An oven needs its back closed, with room for a pizza deeper than its chassis. Datum: worktop under the middle of the front face; x right, y back, z up.
- Body outline 460 × 255 mm, corners 24 mm, from z = 20. The chassis ends at y = 270.
- The cavity is open at the back from x = -206 to 148 and z = 47 to 240. The door glass ends at y = 5. A 305 mm pizza must fit on racks whose food lies at z = 88 to 155.
- The rack, 350 mm wide about x = -29, must stop at y = 270.
- M3 threads: x = 0, ±150 at z = 269; x = ±224 at z = 70, 225; x = -169, 111 at z = 28, 40, 247; x = 187, z = 68.
- An 8 mm cord leaves at x = 187, z = 48 through a strain relief, whose head is 19 mm across and stands 6 mm out from y = 270. Both are fitted first.
- Two wall spacers, 9 mm across, go at x = -139 and 81, z = 107, each held by a 3.5 mm screw from inside.
- The bay right of the cavity needs air.
- Nothing but the spacers beyond y = 330.

A flat panel would leave only 265 mm behind the glass. I draw a bulge 48 mm deep into 0.6 mm galvanised DX51D, which gives about 312 mm at the lowest rack.

The bulge is 334 × 146 mm. That is narrower than the 350 mm rack, so the rack's rear corners stop on the sheet beside it. Drawing this deep asks for 40 mm corners in plan, walls sloped by 15 degrees and a 26 mm radius round the crest. Holes are pierced and the outline trimmed after the draw, so they stay true.

Two round bosses, 1.5 mm high, seat the wall spacers. A 22 mm wide notch, open at the bottom, passes over the fitted cord, so the panel can go on after the wiring. Fourteen slots, 36 × 4 mm, ventilate the bay, and fourteen 3.8 mm holes take the M3 screws.

The model, in FreeCAD:

```python
"""Rear panel."""

import FreeCAD as App
import Part
from FreeCAD import Vector
from math import radians, tan

WIDTH = 460
HEIGHT = 255
CORNER = 24
FOOT_H = 20
TOP = FOOT_H + HEIGHT
SKIN = 0.6
MID = -29
BULGE_W, BULGE_H, BULGE_Z, BULGE_D = 334, 146, 139, 48
CLEAR = 3.8
LOW_ROW = 28
FLOOR_ROW = 40
ROOF_ROW = 247
WRAP_SCREWS = [(x, TOP - 6) for x in (-150, 0, 150)] + [(s * (WIDTH / 2 - 6), z) for s in (-1, 1) for z in (70, 225)]  # x, z
CHASSIS_SCREWS = [(MID + s * 140, z) for z in (LOW_ROW, FLOOR_ROW, ROOF_ROW) for s in (-1, 1)]
SPACERS, SEAT_D, SEAT_H = [(MID + s * 110, 107) for s in (-1, 1)], 16, 1.5  # each on a round boss of the bulge
CORD_AT = (187, 48)
CORD_SCREW = (CORD_AT[0], CORD_AT[1] + 20)


def panel(u0, v0, u1, v1, z, height, r=0):
    """A block over a rectangle between two corners."""
    block = Part.makeBox(u1 - u0, v1 - v0, height, Vector(u0, v0, z))
    if r:
        upright = [e for e in block.Edges if e.BoundBox.ZLength > height / 2]
        block = block.makeFillet(r, upright)
    return block


def raise_pad(body, height, draft, crest, root, lift):
    """Raises the bulge on a part whose top is at z = lift; lift is 0 under the sheet and its thickness on top."""
    grow = lift * tan(radians(45 - draft / 2))
    inset = height * tan(radians(draft))
    r = 40 + grow
    w, h = BULGE_W / 2 + grow, BULGE_H / 2 + grow
    cx, cy = w - r, h - r  # centres of the corners

    # two drafted bars that cross, and a quarter of a cone in each corner
    wide = Part.Face(Part.makePolygon([
        Vector(-w, -cy, 0),
        Vector(w, -cy, 0),
        Vector(w - inset, -cy, height),
        Vector(-w + inset, -cy, height),
        Vector(-w, -cy, 0),
    ])).extrude(Vector(0, 2 * cy, 0))
    tall = Part.Face(Part.makePolygon([
        Vector(-cx, -h, 0),
        Vector(-cx, h, 0),
        Vector(-cx, h - inset, height),
        Vector(-cx, -h + inset, height),
        Vector(-cx, -h, 0),
    ])).extrude(Vector(2 * cx, 0, 0))
    quarter = Part.makeCone(r, r - inset, height, Vector(0, 0, 0), Vector(0, 0, 1), 90)
    corners = [
        quarter.rotated(Vector(0, 0, 0), Vector(0, 0, 1), angle).translated(Vector(x, y, 0))
        for x, y, angle in ((cx, cy, 0), (-cx, cy, 90), (-cx, -cy, 180), (cx, -cy, 270))
    ]
    at = Vector(-MID, BULGE_Z, lift)
    body = body.multiFuse([s.translated(at) for s in [wide, tall] + corners]).removeSplitter()

    rim = [e for e in body.Edges if e.BoundBox.ZMin > lift + height - 0.01]
    body = body.makeFillet(crest + lift, rim)
    foot = App.BoundBox(
        -MID - BULGE_W / 2 - 5, BULGE_Z - BULGE_H / 2 - 5, lift - 0.01,
        -MID + BULGE_W / 2 + 5, BULGE_Z + BULGE_H / 2 + 5, lift + 0.01,
    )
    return body.makeFillet(root - lift, [e for e in body.Edges if foot.isInside(e.BoundBox)])


REAR_VENTS = [(190, z) for z in range(110, 250, 10)]
REAR_VENT = (36, 4)
REAR_SCREWS = WRAP_SCREWS + CHASSIS_SCREWS + [CORD_SCREW]


def rear_form(lift):
    """The panel seen from behind: x here is the oven's -x, y is the oven's z, and z points back from the oven's y = 270."""
    slab = panel(-WIDTH / 2 - 50, FOOT_H - 50, WIDTH / 2 + 50, TOP + 50, -5, 5 + lift)
    seats = [
        Part.makeCone(SEAT_D / 2 + 2, SEAT_D / 2 - 2 * SEAT_H, SEAT_H + 1, Vector(-x, z, BULGE_D + lift - 1))
        for x, z in SPACERS
    ]
    return raise_pad(slab, BULGE_D, 15, 26, 4, lift).multiFuse(seats)


def slot(x, y, z, length, width, height):
    """A block with round ends, along x."""
    r = width / 2
    a = length / 2 - r
    p1, p2 = Vector(x - a, y - r, z), Vector(x + a, y - r, z)
    p3, p4 = Vector(x + a, y + r, z), Vector(x - a, y + r, z)
    wire = Part.Wire([
        Part.LineSegment(p1, p2).toShape(),
        Part.Arc(p2, Vector(x + a + r, y, z), p3).toShape(),
        Part.LineSegment(p3, p4).toShape(),
        Part.Arc(p4, Vector(x - a - r, y, z), p1).toShape(),
    ])
    return Part.Face(wire).extrude(Vector(0, 0, height))


def rear_holes(z0, height):
    screws = [Part.makeCylinder(CLEAR / 2, height, Vector(-x, z, z0)) for x, z in REAR_SCREWS + SPACERS]
    vents = [slot(-x, z, z0, *REAR_VENT, height) for x, z in REAR_VENTS]
    return screws + vents


def drawn(form, outline, holes, t=SKIN):
    """The sheet that lies on a form, trimmed and pierced."""
    return form(t).cut(form(0)).common(outline.cut(holes)).removeSplitter()


outline = panel(-WIDTH / 2, FOOT_H, WIDTH / 2, TOP, -20, 80, CORNER).cut(
    panel(-CORD_AT[0] - 11, 0, -CORD_AT[0] + 11, CORD_AT[1] + 11, -20, 80, 8)  # passes over the cord
)

result = drawn(rear_form, outline, rear_holes(-20, 80))
Part.show(result)
```
